We need 600 cross beams a year for the gantry of a desktop engraving mill. The datum is the middle of the beam's length and height, in the plane of the rails' feet. Two linear rails, 175 mm long and 9 mm wide, lie on the front at ±20 mm in height, each with M3 screws every 40 mm from the middle. The gantry plates' inner faces are 200 mm apart; on a vertical line 9.5 mm behind the datum, each brings two 5 mm dowels at ±10 mm, standing out 5 mm, and two M5 screws at ±30 mm. A controller hangs on the back by four M3 screws at ±30 mm in height, and its cover has two keys, 5.8 mm wide, at ±10 mm. The cutter pushes with 30 N from any horizontal side, 113 mm below the datum and about 103 mm in front of it.

The 30 N at 113 mm makes 3.4 N m, which the two rails feel as a couple of 85 N, one pulled and one pushed. They need firm support along their whole length, and the back needs places to hang things. Stock 20 × 80 mm slotted profile in 6063 gives both, with little machining.

The rails lie on the lands between the slots, in milled seats 9.1 mm wide and 0.5 mm deep. Both seats are cut together, and each rail is pushed against its seat's lower edge, so the two run parallel. The wall under them is 4.5 mm, tapped M3.

Of the four cores, the outer two are tapped M5, 16 mm deep, and the inner two are reamed to 5.02 mm, 6 mm deep, for the dowels. The ends are milled to 200 mm, because they set the gantry plates' distance. The rear slots take the controller's nuts and the cover's keys as they come.

CAD program (CadQuery, mm):

```python
"""Beam. The origin is the middle of the section, 9.5 mm behind the datum; x runs along the beam, y points up and z to the front, where the rails lie."""

import cadquery as cq

REAM_STOCK, REAM_RUN_OUT = 0.2, 0.6  # a reamer's drill is so much smaller and deeper
CELL = 20
SLOT_MOUTH, SLOT_LIP = 6.2, 1.8
SLOT_WIDE, SLOT_SHOULDER = 11, 3.5
SLOT_FLOOR, SLOT_DEPTH = 5.8, 6.1
SLOT_NOTCH = 0.4  # centre line in the slot's floor
CORE_D, CORE_THREAD = 4.2, 16  # tapped M5
VOID_W, VOID_H, VOID_CORNER = 12.2, 10, 2.2
PROFILE_R = 1.5
BASE_W = 200
RAIL_PITCH = 20
RAIL_SPAN = 40
RAIL_SEAT_W, RAIL_SEAT = 9.1, 0.5  # milled into the profiles; each rail is pushed against its seat's lower edge
BEAM_CELLS = 4
BEAM_SCREW_Z = 1.5 * CELL  # the outer cores
GANTRY_SLIP = 5.02
BEAM_DOWEL_Z, BEAM_DOWEL_DEPTH = CELL / 2, 6  # the inner cores
DOWEL_LEAD_IN = 0.3
SIDES = (-1, 1)


def row(count, pitch):
    return [(k - (count - 1) / 2) * pitch for k in range(count)]


LONG_HOLES = row(9, RAIL_PITCH)
BEAM_RAIL_HOLES = [(x, s * RAIL_SPAN / 2) for s in SIDES for x in LONG_HOLES[::2]]


def slot_outline():
    """A T-slot whose mouth lies at the origin and opens toward +y."""
    half = [(SLOT_MOUTH / 2, 0), (SLOT_MOUTH / 2, -SLOT_LIP), (SLOT_WIDE / 2, -SLOT_LIP), (SLOT_WIDE / 2, -SLOT_SHOULDER),
            (SLOT_FLOOR / 2, -SLOT_DEPTH), (1.5 * SLOT_NOTCH, -SLOT_DEPTH)]
    return [(-x, y) for x, y in half] + [(0, -SLOT_DEPTH - SLOT_NOTCH)] + half[::-1]


def profile(cells, length):
    """A length of series 20 profile along x, so many cells wide."""
    end = cq.Workplane("YZ", origin=(-length / 2, 0, 0))
    body = cq.Workplane("XY").box(length, cells * CELL, CELL).edges("|X").fillet(PROFILE_R)

    slot = end.polyline(slot_outline()).close().extrude(length)
    mouths = [(y, CELL / 2, angle) for y in row(cells, CELL) for angle in (0, 180)]
    mouths += [(0, cells * CELL / 2, angle) for angle in (-90, 90)]
    for y, z, angle in mouths:
        body = body.cut(slot.translate((0, y, z)).rotate((0, 0, 0), (1, 0, 0), angle))

    body = body.cut(end.rarray(CELL, 1, cells, 1).circle(CORE_D / 2).extrude(length))
    void = cq.Workplane("XY").box(length, VOID_W, VOID_H).edges("|X").chamfer(VOID_CORNER)
    for y in row(cells - 1, CELL):
        body = body.cut(void.translate((0, y, 0)))
    return body


beam = profile(BEAM_CELLS, BASE_W)

# seats for the rails
beam = beam.cut(
    cq.Workplane("XY", origin=(0, 0, CELL / 2 - RAIL_SEAT))
    .pushPoints([(0, y) for y in row(2, RAIL_SPAN)])
    .box(BASE_W, RAIL_SEAT_W, RAIL_SEAT, centered=(True, True, False))
)

# M3 for the X rails
beam = beam.cut(cq.Workplane("XY").pushPoints(BEAM_RAIL_HOLES).circle(3 / 2).extrude(CELL / 2))

# both ends: M5 in the outer cores, reamed dowel holes in the inner ones
screws = [(s * BEAM_SCREW_Z, 0) for s in SIDES]
dowels = [(s * BEAM_DOWEL_Z, 0) for s in SIDES]
for end in ("<X", ">X"):
    beam = beam.faces(end).workplane(origin=(0, 0, 0)).pushPoints(screws).hole(5, CORE_THREAD)
    beam = (
        beam.faces(end).workplane(origin=(0, 0, 0)).pushPoints(dowels)
        .cskHole(GANTRY_SLIP, GANTRY_SLIP + 2 * DOWEL_LEAD_IN, 90, depth=BEAM_DOWEL_DEPTH)
    )
    beam = (
        beam.faces(end).workplane(origin=(0, 0, 0)).pushPoints(dowels)
        .hole(round(GANTRY_SLIP - REAM_STOCK, 1), BEAM_DOWEL_DEPTH + REAM_RUN_OUT)
    )

result = beam
```
